Each robot has two small input/output boards, one inside its column and one inside its forearm. Each sits behind an opening, and the same part must close the opening and carry the board, so that a fitter takes both out in one move. Two a robot, 400 a year.

All positions are centred on the opening.
- Opening: 120 x 76 mm, corners rounded to 12.
- Wall: flat, with four M4 threads at 142 x 92.
- Board: 80 x 56 mm, 1.6 thick, with four 3.2 mm holes at 70 x 46. Plugs stand on its inner side. Its outer side has solder joints and needs at least 5 mm of air.

The board weighs next to nothing, but the arm shakes it at every stop. Expect dust and drips, no hosing.

A flat plate of 2 mm S235, 160 x 110 mm, covers the opening with 20 mm to spare at the ends and 17 at the sides. That overlap keeps most dust and drips out without a gasket, which should do where nobody hoses.

The board hangs on four threaded standoffs pressed into the plate. Their 4.2 mm holes sit at 70 x 46, like the board's own, and are drilled, because a press-in standoff needs a truer hole than the laser leaves. Standoffs 12 mm long leave 10 mm of air behind the solder joints. Mild steel is soft enough to close round them.

The board is 20 mm shorter than the opening across and 40 mm shorter along, so it passes through while still on its hatch.

Four 5 mm holes take M4 screws. The corners are rounded to 8 mm, so that they don't catch sleeves.

The model, in build123d:

```python
"""Board hatch."""

from build123d import *

DOWN = (Align.CENTER, Align.CENTER, Align.MAX)


def grid_of(dx, dy, x=0.0, y=0.0):
    return [(x + i * dx / 2, y + j * dy / 2) for i in (-1, 1) for j in (-1, 1)]


COVER_T = 2
HATCH = (160, 110)
HATCH_SCREWS = grid_of(142, 92)
BOARD_SCREWS = grid_of(70, 46)
STANDOFF_D = 4.2


def level(z):
    return Plane.XY.offset(z)


def drill(plane, points, d, depth):
    with Locations(plane), Locations(*points):
        Cylinder(d / 2, depth, align=DOWN, mode=Mode.SUBTRACT)


size = HATCH
screws = HATCH_SCREWS
standoffs = BOARD_SCREWS

with BuildPart() as cover:
    with BuildSketch():
        RectangleRounded(*size, 8)
    extrude(amount=COVER_T)
    drill(level(COVER_T), screws, 5, COVER_T)
    if standoffs:
        drill(level(COVER_T), standoffs, STANDOFF_D, COVER_T)

result = cover.part
```
